- Hangs a swinging LED display under an aircraft's skid. A pair carries it.
- Skid: 10 mm round thin-walled tube, level, closed off at both ends by other fittings, so nothing can be slid on from an end.
- The display's top rod runs square to the skid, its axis 37 mm below the skid's. It turns in a plastic bush, 8.08 across and 8 mm long, pressed into this part.
- The cloth edge of the display starts 8 mm to one side of the skid's centre line, at rod height.
- One person must unhook the display with a hex key and no loose parts. In flight it must not come off or slide.
- Load: half of a 1.4 kg display at 2 g, so 14 N.
- 100 a year.

The skid's ends are closed, so this is an open hook that goes on from the side. The mouth is 11 mm high for the 10 mm tube. The hook's nose reaches 10 mm below the skid's centre, so the display must be lifted before it can move sideways and off.

An M4 set screw enters from the back, 30° below level. It presses the skid up into the 10.1 mm seat and bars the way down to the mouth. Backing it off frees the hook, and it stays in its thread.

At 14 N, stress is negligible. The back is 6.5 mm thick to give that screw 7.4 mm of thread.

The profile is milled from 12 mm thick 6061-T6. The neck is 8 mm wide, the bush's length, and clears the cloth by 4 mm. Its 8 mm eye, 37 mm down, leaves 2 mm each side.

The model, in FreeCAD:

```python
"""Hanger. An open hook with an eye for the screen's top rod. A set screw presses the skid up into it and bars its mouth. The skid runs along z."""

import math
import FreeCAD as App
import Part
from FreeCAD import Vector

SKID_D = 10
SKID_Z = 772
TOP_ROD_Z = 735
HANGER_T, HANGER_SEAT, HANGER_NECK, HANGER_EYE = 12, SKID_D + 0.1, 8, 8
HOOK_R, HOOK_BACK, HOOK_TIP, HOOK_MOUTH, HOOK_JOG = 9, 11.5, -10, SKID_D + 1, 5
GRUB_D = 4
GRUB_ANGLE = 30
HANGER_DROP = SKID_Z - TOP_ROD_Z
GRUB = App.Rotation(Vector(0, 0, 1), -GRUB_ANGLE).multVec(Vector(1, 0, 0))

seat, neck, chin, low = HANGER_SEAT / 2, HANGER_NECK / 2, HOOK_TIP - HOOK_MOUTH, -HANGER_DROP - HANGER_T / 2 - 1
back = Part.makePolygon([Vector(x, y, 0) for x, y in [
    (0, HOOK_R), (HOOK_BACK, HOOK_R), (HOOK_BACK, chin - HOOK_JOG), (neck, chin - HOOK_JOG), (neck, low),
    (-neck, low), (-neck, chin), (seat, chin), (seat, 0)]])
inner = Part.Arc(Vector(seat, 0, 0), Vector(0, seat, 0), Vector(-seat, 0, 0)).toShape()
tip = Part.makePolygon([Vector(x, y, 0) for x, y in [
    (-seat, 0), (-seat, HOOK_TIP), (-HOOK_R, HOOK_TIP), (-HOOK_R, 0)]])
diagonal = HOOK_R * math.sqrt(0.5)
outer = Part.Arc(Vector(-HOOK_R, 0, 0), Vector(-diagonal, diagonal, 0), Vector(0, HOOK_R, 0)).toShape()
plan = Part.Face(Part.Wire(back.Edges + [inner] + tip.Edges + [outer]))
plan.translate(Vector(0, 0, -HANGER_T / 2))
hanger = plan.extrude(Vector(0, 0, HANGER_T))

# upright edges are the only ones centred on z = 0
uprights = [e for e in hanger.Edges if abs(e.CenterOfMass.z) < 1]
corners = [e for e in uprights
           if low + 1 < e.CenterOfMass.y < HOOK_TIP - 1 or e.CenterOfMass.x > HOOK_R + 1]
hanger = hanger.makeFillet(3.2, corners)

eye = Part.makeCylinder(HANGER_EYE / 2, 2 * HANGER_NECK, Vector(-HANGER_NECK, -HANGER_DROP, 0), Vector(1, 0, 0))
grub = Part.makeCylinder(GRUB_D / 2, 2 * HOOK_BACK, Vector(0, 0, 0), GRUB)
hanger = hanger.cut(eye).cut(grub)

result = hanger
Part.show(result)
```
